The right wing of a 1.2 kg airplane is foam and slides onto a joiner tube, so its root needs an end piece that stops the wing from turning and lets it be locked; 5,000 a year. Measured outward from the centre plane (x), aft from the nose (y) and up from the skids (z), in mm, the foam ends at x 74.1 and the body's face is at x 73, and the wing section there runs from y 206, z 35.6 to y 377, z 24.9. A 9 mm sleeve passes at y 250 and a 24 x 8 plug at y 270, both at z 38; the body has tapered holes, 4.6 at the mouth and 8 deep, at y 221, z 37.5 and y 328, z 33.5, and a slot of 11.3 x 3 at y 291.5, z 38 where an M3 screw crosses vertically at x 64. At 120 km/h the wing twists with about 0.5 N·m.

A round joiner can't resist twist, so two pegs on this rib do. They stand 107 mm apart, and 0.5 N·m gives 0.5 / 0.107 = 4.7 N on each. Foam pegs would wear, so the rib is injection moulded in ASA and glued to the wing.

The plate is 1.1 mm thick, which fills the space between foam and body, and its outline stays 0.1 mm inside the wing's skin. The pegs are 4.5 mm across and 7 mm long, with 2° of taper that eases them in and out of the body.

For the lock, a tongue of 11 x 3 mm reaches 14 mm inward, to x 59. Its 3.4 mm hole lets the M3 screw pass and leaves 3.3 mm of material toward the tip. A 1 mm chamfer leads the tongue into its slot. The plate is open for the sleeve and the plug, with 0.1 mm of play, and has three more slots along the section.

The model, in CadQuery:

```python
"""Right root rib. It is drawn as the left one and then mirrored, so x, measured outward from the centre plane, is negative in the result."""

import math
import cadquery as cq

FOAM_DRAFT = 2
BORE_DRAFT = 0.6
LEADING_EDGE, TRAILING_EDGE = (210, 3, 34.5, 0.85), (392, 11.5, 23, 1.5)
THICKNESS, CAMBER = 0.11, 0.033
EDGE, EDGE_BULGE = 3.2, 1.1  # trailing edges are as thick as the beads need to fill them
ROOT_X = 73
RIB_T = 1.1
JOINER_Y = 250
JOINER_Z = 38
SLEEVE_D = 9
CONNECTOR_Y = 270
CONNECTOR = (24, 8)
LOCK_SCREW = (64, 291.5)
TONGUE, TONGUE_LEAD_IN = (11, 3), 1
RIB_WINDOWS = [(235, 15, 9), (311, 20, 9), (343, 16, 4)]  # y, length, height
ROOT_PEGS, ROOT_PEG = [(221, 37.5), (328, 33.5)], (4.5, 7)


def tan(degrees):
    return math.tan(math.radians(degrees))


def spline(points):
    return cq.Edge.makeSpline(points, parameters=list(range(len(points))))


def foil_wire(points):
    """A wing section with a rounded trailing edge."""
    skin, middle = spline(points), (points[0] + points[-1]) * 0.5
    bulge = middle + (middle - skin.positionAt(0.5)).normalized() * EDGE_BULGE
    return cq.Wire.assembleEdges([skin, cq.Edge.makeThreePointArc(points[-1], bulge, points[0])])


def pin(start, way, diameter, length, draft=0):
    """A round pin from a point; with draft it narrows as it goes."""
    start, way = cq.Vector(start), cq.Vector(way)
    if not draft:
        return cq.Solid.makeCylinder(diameter / 2, length, start, way)
    return cq.Solid.makeCone(diameter / 2, diameter / 2 - length * tan(draft), length, start, way)


def across(x):
    """A plane across the span, drawn on in (y, z)."""
    return cq.Workplane("YZ", origin=(x, 0, 0))


def edge_point(edge, x):
    y, sweep, z, rise = edge
    return cq.Vector(x, y - x * tan(sweep), z + x * tan(rise))


def foil(share, chord, thickness, camber):
    """Height of the mean line and half thickness at a share of the chord."""
    shape = 1.4845 * math.sqrt(share) - 0.63 * share - 1.758 * share ** 2 + 1.4215 * share ** 3 - 0.518 * share ** 4
    return 4 * camber * chord * share * (1 - share), thickness * chord * shape + EDGE / 2 * share


FOIL_STATIONS = [(1 - math.cos(math.pi / 2 * k / 12), (k > 0) - (k < 0)) for k in range(12, -13, -1)]


def foil_points(lead, trail, grow=0):
    up, points = cq.Vector(0, 0, 1), []
    trail = trail - (trail - lead).normalized() * EDGE_BULGE
    for share, side in FOIL_STATIONS:
        mean, half = foil(share, (trail - lead).Length, THICKNESS, CAMBER)
        points.append(lead + (trail - lead) * share + up * (mean + side * half))
    return [p + n * grow for p, n in zip(points, foil_normals(points))]


def foil_normals(points):
    ways = [points[max(k - 1, 0)] - points[min(k + 1, len(points) - 1)] for k in range(len(points))]
    return [cq.Vector(0, -way.z, way.y).normalized() for way in ways]


def wing_points(x, grow=0):
    return foil_points(edge_point(LEADING_EDGE, x), edge_point(TRAILING_EDGE, x), grow=grow)


def wing_z(x, y, side=0):
    """Height of the wing's upper skin (1), mean line (0) or lower skin (-1)."""
    lead, trail = edge_point(LEADING_EDGE, x), edge_point(TRAILING_EDGE, x)
    share = min(max((y - lead.y) / (trail.y - lead.y), 0), 1)
    mean, half = foil(share, (trail - lead).Length, THICKNESS, CAMBER)
    return lead.z + (trail.z - lead.z) * share + mean + side * half


def make_tongue():
    """Tongue for the lock screw."""
    length = ROOT_X - (LOCK_SCREW[0] - 5)
    narrowing = 2 * length * tan(BORE_DRAFT)
    return (
        across(ROOT_X)
        .center(LOCK_SCREW[1], JOINER_Z)
        .rect(*TONGUE)
        .workplane(offset=-length)
        .rect(TONGUE[0] - narrowing, TONGUE[1] - narrowing)
        .loft()
        .faces("<X")
        .edges()
        .chamfer(TONGUE_LEAD_IN)
    )


def make_left_root_rib():
    part = across(ROOT_X).add(foil_wire(wing_points(ROOT_X, -0.1))).toPending().extrude(RIB_T)
    part = part.union(make_tongue())
    for y, z in ROOT_PEGS:
        part = part.union(cq.Workplane(obj=pin((ROOT_X, y, z), (-1, 0, 0), *ROOT_PEG, FOAM_DRAFT)))
    part = part.cut(across(ROOT_X).center(JOINER_Y, JOINER_Z).circle(SLEEVE_D / 2 + 0.05).extrude(RIB_T))
    part = part.cut(
        across(ROOT_X).center(CONNECTOR_Y, JOINER_Z).rect(CONNECTOR[0] + 0.1, CONNECTOR[1] + 0.1).extrude(RIB_T)
    )
    for y, length, height in RIB_WINDOWS:
        part = part.cut(across(ROOT_X).center(y, wing_z(ROOT_X, y)).slot2D(length, height, -4).extrude(RIB_T))
    return part.cut(cq.Workplane(obj=lock_hole()))


def lock_hole(length=8):
    return pin((*LOCK_SCREW, JOINER_Z - TONGUE[1] / 2), (0, 0, 1), 3.4, length)


shape = make_left_root_rib()

result = shape.mirror("YZ")
```
